- Needed: the fixed housing that carries a rudder's stock up through a plastic hull and keeps the sea out. 40 a year.
- Datum: the outside of the keel on the rudder's axis, heights upward.
- Stock: 19.92 mm diameter, turning ±35°. The blade's top is 9 mm below the datum.
- Bushes: two, 30 mm outside and 22 mm long, each with a 39 × 3 mm flange, one at each end. One lip seal, 20 × 30 × 7.
- Loaded waterline: 177 mm up.
- A sheet-metal shelf has its top face 255 mm up. The actuator stands on it, and centres itself by a recess of 40.1 mm diameter, 15 mm deep.
- Load: 250 N sideways on the blade, 129 mm below the datum.
- Always in salt water; adhesive must hold to it.

Water will stand inside this housing as high as outside, so its top has to be well above the waterline. At 270 mm long, starting 5 mm below the keel, it ends 88 mm above. The same end stands 10 mm proud of the shelf and enters the actuator's recess, so the 40 mm outside diameter lines up actuator and stock without shims.

PVC doesn't corrode, bonds well, and turns easily from bar.

With the bushes at the very ends, their middles are 248 mm apart. The lower one then takes 250 × 383 / 248 = 386 N, only 0.9 MPa on its 20 × 22 mm. Between them the bore is 24 mm, 2 mm clear of the stock all round, which leaves an 8 mm wall.

Both ends are bored to 30 mm: 23 mm deep below for a bush, 30 mm deep above for a bush with the lip seal under it. The seal sits above water, so it only has to stop splashes.

The model, in FreeCAD:

```python
"""Rudder tube. z counts up from its lower end, which lies 5 mm below the datum on the keel."""

import FreeCAD as App
import Part
from FreeCAD import Vector

TUBE_L = 270
TUBE_D = 40
TUBE_BORE = 24
BUSH_D = 30
BUSH_L = 22
STOCK_SEAL = (20, 30, 7)

SEAL_FLOOR = TUBE_L - BUSH_L - STOCK_SEAL[2] - 1

piece = Part.makeCylinder(TUBE_D / 2, TUBE_L)
piece = piece.cut(Part.makeCylinder(TUBE_BORE / 2, TUBE_L))
piece = piece.cut(Part.makeCylinder(BUSH_D / 2, BUSH_L + 1))
piece = piece.cut(Part.makeCylinder(BUSH_D / 2, TUBE_L - SEAL_FLOOR, Vector(0, 0, SEAL_FLOOR)))

end_edges = [e for e in piece.Edges
             if min(abs(e.CenterOfMass.z), abs(e.CenterOfMass.z - TUBE_L)) < 0.01]
result = piece.makeChamfer(0.5, end_edges)
Part.show(result)
```
